The cover closes a cast housing and carries one end of the lever inside it. Origin: the lever's axis; x toward the cylinder, y up, in mm.

The opening spans x −40 to 87, y −101 to 41. Round it are M8 threads at (−44, ±47), (88, 47), (90, −109) and (28, −109), and two 6 mm dowels, 8 proud, at (22, 50) and (59, −109).

The lever turns in a flanged bronze bush, a press fit in 72, 20 long under a collar that rests on the cover's outer face. The bush's inner end must be 0.2 from a shoulder on the lever, which stands 1.7 inside the joint face.

A positioner's bracket is screwed to the outer face with M6 at (77, ±24), through 4.8 mm plate.

A jam puts 8.9 kN across the bush. Outdoors; 600 a year.

The bush sets the thickness. Its inner end has to stand 1.5 mm inside the joint face, and it is 20 long, so the cover is 18.5 mm thick. That also makes it stiff under the bush's 8.9 kN.

It is a flat plate of cast iron, sand cast with 1.2 degrees of draft, machined on both faces and painted. The outline follows the opening, with the lower corner on the side away from the cylinder cut off. Every screw's centre is at least 10 mm from the edge at the joint face.

The 72 mm bore goes straight through. The dowel holes are 6.03 mm, a close slip fit, so the bush lines up with its partner in the housing each time the cover goes back.

The screw holes are 9 mm, with counterbores 15 across and 10 deep that sink the heads. The M6 threads are 11 deep and blind, so no water gets in through them.

The model, in OpenSCAD:

```openscad
// Housing cover. z is the lever's axis and points into the housing; the joint face is at z = -69, the outer face at -87.5.

$fn = 96;

FACE = 87.5;
DRAFT = 1.2;
LAND = 69;
COVER_SCREWS = [[-44, 47], [-44, -47], [88, 47], [90, -109], [28, -109]];
DOWELS = [[22, 50], [59, -109]];
DOWEL_FIT = [5.99, 6.03];
DOWEL_DEPTH = 8.5;  // tight in the housing, free in the cover, shut in by both
BUSH_D = 72;
CHANNEL_SCREWS = [[77, -24], [77, 24]];
PITCH = [[3, 0.5], [4, 0.7], [5, 0.8], [6, 1], [8, 1.25], [10, 1.5], [12, 1.75], [16, 2], [20, 2.5]];
eps = 0.01;

// A blind thread, drilled two pitches deeper. It goes up from z = 0.
module tapped(points, d, depth) {
    pitch = lookup(d, PITCH);
    for (p = points) translate([p.x, p.y, -eps]) {
        cylinder(d = d, h = depth + eps);
        cylinder(d = d - pitch, h = depth + 2 * pitch + eps);
    }
}

// The outline with its corners rounded, moved inwards by inset.
function cover_outline(inset = 0, r = 10) =
    let (
        corners = [[-56, 59], [-56, -59], [-34, -59], [16, -119], [100, -119], [100, 59]],
        n = len(corners)
    )
    [
        for (i = [0 : n - 1])
            let (
                p = corners[i],
                u = p - corners[(i + n - 1) % n],
                v = corners[(i + 1) % n] - p,
                heading = atan2(u.y, u.x),
                turn = atan2(cross(u, v), u * v),
                side = sign(turn),  // -1 at the inner corner
                mid = heading + turn / 2 + 90,
                centre = p + side * r / cos(turn / 2) * [cos(mid), sin(mid)],
                steps = ceil($fn * abs(turn) / 360)
            )
            for (k = [0 : steps])
                let (a = heading - 90 + turn * k / steps)
                centre + (side * r - inset) * [cos(a), sin(a)]
    ];

module cover_casting() {
    outer = cover_outline((FACE - LAND) * tan(DRAFT));
    joint = cover_outline();
    n = len(joint);
    polyhedron(
        points = concat(
            [for (p = outer) [p.x, p.y, -FACE]],
            [for (p = joint) [p.x, p.y, -LAND]]
        ),
        faces = concat(
            [[for (i = [0 : n - 1]) i]],
            [[for (i = [0 : n - 1]) 2 * n - 1 - i]],
            [for (i = [0 : n - 1]) [i, n + i, n + (i + 1) % n]],
            [for (i = [0 : n - 1]) [i, n + (i + 1) % n, (i + 1) % n]]
        )
    );
}

module cover() {
    difference() {
        cover_casting();

        translate([0, 0, -FACE - eps])
            cylinder(d = BUSH_D, h = FACE - LAND + 2 * eps, $fn = 192);

        for (p = DOWELS) translate([p.x, p.y, -LAND]) {
            translate([0, 0, -DOWEL_DEPTH])
                cylinder(d = DOWEL_FIT[1], h = DOWEL_DEPTH + eps);
            translate([0, 0, -DOWEL_DEPTH - 1])
                cylinder(d = 5.8, h = DOWEL_DEPTH + 1 + eps);
        }

        for (p = COVER_SCREWS) translate([p.x, p.y, -FACE - eps]) {
            cylinder(d = 9, h = FACE - LAND + 2 * eps);
            cylinder(d = 15, h = 10 + eps);
        }

        translate([0, 0, -FACE])
            tapped(CHANNEL_SCREWS, 6, 11);
    }
}

cover();
```
